An indoor benchtop oven of an estimated 19 to 21 kg (limit 23 kg) needs a floor and side walls to carry the rest, at 2,000 a year. From mid-width, shut drawer face and bench, in mm: four M5 feet at x ±184, y 22 and 323, under a floor 12 high; slide brackets at x ±191.5, y 49, 174 and 299; a chamber 392 wide, lowered in, drawn forward onto a gasket, then screwed at x ±175.3, y 75 and 265; a rear panel at y 343, screwed at x ±203.5, heights 45, 165, 285, and x ±70, height 21; a front frame between the walls; and a drawer front 425 wide, 20 deep, between heights 41 and 164. The cover rests at y 0, on a 45° slope from height 218, and at 311, and lifts 20 to free its rear lip, while its front lip rises with it from height 165; air enters the sides, 12 mm fingers must not. Earth leads join an M4 stud in the left wall's rear flange, at x -203.5 and height 225, and an M4 screw through the left wall, at y 76 and height 282.

The shell has to meet its neighbours at fixed points and stay light. One U of 1.0 mm DC01 steel, laser cut and folded, forms the floor and both walls without a seam; powder coat protects it. At 1.5 mm its roughly 0.35 m² would add 0.35 x 0.5 x 7.85 = 1.4 kg.

Inward flanges 15 mm wide stiffen the upper and rear edges, carry the cover and take the rear panel's nuts, yet leave 395 mm for the 392 mm chamber. At the front they start at height 187, just above the cover's front lip when that is lifted by 20 mm.

The chamber's four holes are slots of 8 x 4.5 mm that run front to back, because the chamber moves forward before it is screwed down. Each side has 27 vents of 20 x 4 mm, too narrow for a 12 mm finger, in rows stepped back along the 45° slope.

CAD program (FreeCAD, mm):

```python
"""Body shell."""

import math
import FreeCAD as App
import Part
from FreeCAD import Vector

RIGHT, LEFT = Vector(1, 0, 0), Vector(-1, 0, 0)
BACK, FRONT = Vector(0, 1, 0), Vector(0, -1, 0)
UP, DOWN = Vector(0, 0, 1), Vector(0, 0, -1)
SIDES = (1, -1)
CLEAR_M4 = 4.5
CLINCH_M4 = 5.4
CLINCH_M5 = 6.4
STUD_M4 = 4
WIDTH, DEPTH, HEIGHT = 425, 345, 312
HALF = WIDTH / 2
CASE_T, FLANGE = 1, 15
FOOT_H = 12
FOOT_X, FOOT_IN = 184, 22
SILL_Z, NOSE_Z, KNEE_Z = 40, 165, 218
NOTCH = 20  # the recess between sill and nose, which takes the drawer front
NOSE_Y = -CASE_T  # the cover lies over the sides
SLOPE = 45
COVER_R = 15
COVER_LIFT = 20
BROW_Y = NOSE_Y + (HEIGHT - KNEE_Z) / math.tan(math.radians(SLOPE))
PANEL_Y = DEPTH - 2 * CASE_T  # inner face of the rear panel
PANEL_OUT = PANEL_Y + CASE_T
CLEAR_X = HALF - FLANGE - 1.5  # what is lowered into the body stays within this
VENT_L, VENT_W = 20, 4
VENT_COLUMNS, VENT_PITCH = 3, 25
VENT_ROWS, VENT_RISE = 9, 8
VENT_Y, VENT_Z = 42, 230  # middle of the lowest front slot
CONSOLE = App.Placement(Vector(0, NOSE_Y, KNEE_Z), App.Rotation(RIGHT, SLOPE))
SLIDE_Y = 22
CABINET_HOLES = (37, 152, 267)
BRACKET_Y = SLIDE_Y + CABINET_HOLES[1]
BRACKET_SCREW_X, BRACKET_PITCH = 191.5, 125
LINER_X = 162.8
FIBRE = 20
JACKET_X = LINER_X + FIBRE
CHAMBER_SLOT = 8
SIDE_SCREW = (100, -9)  # up the console and under its face: the screw in the left side; inside it takes the cover's earth lead


def on_console(x, y, z=0):
    return CONSOLE.multVec(Vector(x, y, z))


def on_panel(x, z):
    """Outside of the rear panel."""
    return Vector(x, PANEL_OUT, z), BACK


# The place of a fastener: where it bears, and the way its head points
FOOT_SEATS = [(Vector(s * FOOT_X, y, FOOT_H), DOWN) for s in SIDES for y in (FOOT_IN, DEPTH - FOOT_IN)]
PANEL_SEATS = [on_panel(s * (HALF - 9), z) for s in SIDES for z in (45, 165, 285)] + [on_panel(s * 70, FOOT_H + 9) for s in SIDES]
BRACKET_SEATS = [(Vector(s * BRACKET_SCREW_X, BRACKET_Y + k * BRACKET_PITCH, FOOT_H), DOWN) for s in SIDES for k in (-1, 0, 1)]
CHAMBER_SEATS = [(Vector(s * (JACKET_X - 7.5), y, FOOT_H), DOWN) for s in SIDES for y in (75, 265)]
EARTH_SEAT = (Vector(9 - HALF, PANEL_Y, 225), FRONT)
SIDE_SEAT = (on_console(-HALF, *SIDE_SCREW), LEFT)


def pierce(part, seats, d, depth=3):
    """Holes that reach so deep to both sides of their seats."""
    return part.cut([Part.makeCylinder(d / 2, 2 * depth, at - way * depth, way) for at, way in seats])


def slot(at, along, across, length, width):
    """Face of a slot with round ends, by its middle and overall length."""
    r = width / 2
    u, v = along * (length / 2 - r), across * r
    tip = along * (length / 2)
    return Part.Face(Part.Wire([
        Part.LineSegment(at - u - v, at + u - v).toShape(),
        Part.Arc(at + u - v, at + tip, at + u + v).toShape(),
        Part.LineSegment(at + u + v, at - u + v).toShape(),
        Part.Arc(at - u + v, at - tip, at - u - v).toShape(),
    ]))


def bent(corner, web, leg, wide, high, t):
    """Section of a strip bent square, inside radius t. web and leg point away from the sharp outer corner."""
    def at(u, v):
        return corner + web * u + leg * v

    outer = 2 * t * (1 - math.sqrt(0.5))
    inner = t * (2 - math.sqrt(0.5))
    return Part.Face(Part.Wire([
        Part.LineSegment(at(wide, 0), at(2 * t, 0)).toShape(),
        Part.Arc(at(2 * t, 0), at(outer, outer), at(0, 2 * t)).toShape(),
        Part.LineSegment(at(0, 2 * t), at(0, high)).toShape(),
        Part.LineSegment(at(0, high), at(t, high)).toShape(),
        Part.LineSegment(at(t, high), at(t, 2 * t)).toShape(),
        Part.Arc(at(t, 2 * t), at(inner, inner), at(2 * t, t)).toShape(),
        Part.LineSegment(at(2 * t, t), at(wide, t)).toShape(),
        Part.LineSegment(at(wide, t), at(wide, 0)).toShape(),
    ]))


def fold(part, start, end, web, leg, high, t, relief=(2.5, 2.5)):
    """A square flange, inside radius t, on the part. start and end lie on the sharp outer corner; web and leg point away from it; the reliefs at the two ends are so many t wide."""
    run = end - start
    along = Vector(run).normalize()
    rooms = []
    for at, deep, way in ((start, 2 * t, run), (start, 2.5 * t, along * (-relief[0] * t)), (end, 2.5 * t, along * (relief[1] * t))):
        room = Part.makePolygon([at, at + web * deep, at + web * deep + leg * t, at + leg * t, at])
        rooms.append(Part.Face(room).extrude(way))
    flange = bent(start, web, leg, 3 * t, high, t).extrude(run)
    return part.cut(rooms).fuse(flange).removeSplitter()


t, lean, r = CASE_T, math.tan(math.radians(SLOPE / 2)), COVER_R - CASE_T
top, knee, brow = HEIGHT - t, KNEE_Z - t * lean, BROW_Y + t * lean
uphill, inward = CONSOLE.Rotation.multVec(BACK), CONSOLE.Rotation.multVec(DOWN)

shell = bent(Vector(HALF, 0, FOOT_H), LEFT, UP, HALF, top - FOOT_H, t).extrude(BACK * PANEL_Y)

corners = [(0, FOOT_H), (PANEL_Y, FOOT_H), (PANEL_Y, top), (brow, top), (0, knee), (0, NOSE_Z), (NOTCH, NOSE_Z), (NOTCH, SILL_Z), (0, SILL_Z), (0, FOOT_H)]
side = Part.Face(Part.makePolygon([Vector(0, y, z) for y, z in corners])).extrude(RIGHT * HALF)
for (y, z), radius in (((brow, top), r), ((0, knee), r), ((0, SILL_Z), 2 * t), ((NOTCH, SILL_Z), t)):
    middle = Vector(HALF / 2, y, z)
    side = side.makeFillet(radius, [e for e in side.Edges if e.CenterOfMass.isEqual(middle, 0.01)])
shell = shell.common(side)

vents = []
for i in range(VENT_COLUMNS):
    for j in range(VENT_ROWS):
        at = Vector(HALF - 2 * t, VENT_Y + i * VENT_PITCH + j * VENT_RISE * uphill.y / uphill.z, VENT_Z + j * VENT_RISE)
        vents.append(slot(at, BACK, UP, VENT_L, VENT_W).extrude(RIGHT * (3 * t)))
shell = shell.cut(vents)

# corner relief between the rear flanges
shell = shell.cut(Part.makeBox(HALF - CLEAR_X, 2.5 * t, 3 * t, Vector(CLEAR_X, PANEL_Y - 2.5 * t, FOOT_H)))

# Flanges under nose, console and roof; a small relief stays at each of their ends
shell = fold(shell, Vector(HALF, 0, NOSE_Z + COVER_LIFT + 2 * t), Vector(HALF, 0, knee - r * lean), BACK, LEFT, FLANGE, t, (1, 1))
shell = fold(shell, Vector(HALF, 0, knee) + uphill * (r * lean), Vector(HALF, brow, top) - uphill * (r * lean), inward, LEFT, FLANGE, t, (1, 1))
shell = fold(shell, Vector(HALF, brow + r * lean, top), Vector(HALF, PANEL_Y - 2.5 * t, top), DOWN, LEFT, FLANGE, t, (1, 2.5))
shell = fold(shell, Vector(HALF, PANEL_Y, FOOT_H + 3 * t), Vector(HALF, PANEL_Y, top - 2.5 * t), FRONT, LEFT, FLANGE, t)
shell = shell.fuse(shell.mirror(Vector(0, 0, 0), RIGHT)).removeSplitter()
shell = fold(shell, Vector(-CLEAR_X, PANEL_Y, FOOT_H), Vector(CLEAR_X, PANEL_Y, FOOT_H), FRONT, UP, FLANGE, t)

shell = pierce(shell, PANEL_SEATS, CLINCH_M4)
shell = pierce(shell, FOOT_SEATS, CLINCH_M5)
shell = pierce(shell, [*BRACKET_SEATS, SIDE_SEAT], CLEAR_M4)
shell = shell.cut([slot(at, BACK, LEFT, CHAMBER_SLOT, CLEAR_M4).extrude(UP * t) for at, way in CHAMBER_SEATS])
shell = pierce(shell, [EARTH_SEAT], STUD_M4)

result = shell
Part.show(result)
```
